A robot's camera mast passes up through a clear acrylic shelf, and the shelf is to steady it part-way up. Acrylic cracks if a tube bears on the edge of a hole, so a separate piece has to take the force and spread it.

Centre: the mast's axis, x sideways, y towards the back of the shelf.
- The mast is a 19.05 mm tube, slid through from below during assembly.
- The shelf is 5 thick. It has a 22 mm hole for the mast and 5.5 mm holes at x = ±38, y = −11 and 29. Its front edge is at y = −23.
- The camera's cable goes down through a 20 × 10 slot in the shelf at y = 23, plug and all.
- A knock on the camera pushes the tube sideways with 70 N.

Make 20 a year; people will see it.

Since the tube must never touch the acrylic, this plate's hole has to be closer than the shelf's. I make it 19.4 mm: the tube meets metal after 0.2 mm, while the shelf's 22 mm hole leaves 1.5 mm.

The 70 N then passes to four M4 screws, 76 mm apart across and 40 mm along, in 4.5 mm holes. They clamp the plate flat, so the force goes into the shelf over its whole face and not at one edge.

It is a flat blank of 3.04 mm 5052. The tube bears on 19 × 3 mm, little more than 1 MPa, so it won't wear a groove. A slot of 20 × 10 mm matches the shelf's and passes the plug, with 8 mm of metal left between it and the mast's hole.

The outline is 96 × 62 mm, which stops 1 mm behind the shelf's front edge. Laser cutting gives all the holes in one setting, and black powder coat finishes it. The mast's hole is plugged during coating and stays bare: some 0.08 mm of coat all round would take nearly half of the tube's gap.

CAD program (build123d, mm):

```python
"""Mast plate. The origin lies in the middle of its underside, 9 behind the mast's axis. The y values below count from the robot's middle, where the mast stands at 35."""

from build123d import *

SIDES = (1, -1)
FLOOR_T = 3.04
CLEAR = {3: 3.4, 4: 4.5, 5: 5.5, 10: 10.5}
MAST_Y = 35
MAST_SOCKET = 19.4
MAST_PLATE_L, MAST_PLATE_W, MAST_PLATE_Y = 96, 62, 44
MAST_PLATE_SCREWS = [(s * 38, y) for s in SIDES for y in (24, 64)]
LEAD_HOLE_Y, LEAD_HOLE_L, LEAD_HOLE_W = 58, 20, 10  # passes a USB-A plug

with BuildPart() as plate:
    with BuildSketch():
        RectangleRounded(MAST_PLATE_L, MAST_PLATE_W, 3)
        with Locations((0, -MAST_PLATE_Y)):
            with Locations(*MAST_PLATE_SCREWS):
                Circle(CLEAR[4] / 2, mode=Mode.SUBTRACT)
            with Locations((0, MAST_Y)):
                Circle(MAST_SOCKET / 2, mode=Mode.SUBTRACT)
            with Locations((0, LEAD_HOLE_Y)):
                SlotOverall(LEAD_HOLE_L, LEAD_HOLE_W, mode=Mode.SUBTRACT)
    extrude(amount=FLOOR_T)

result = plate.part
```
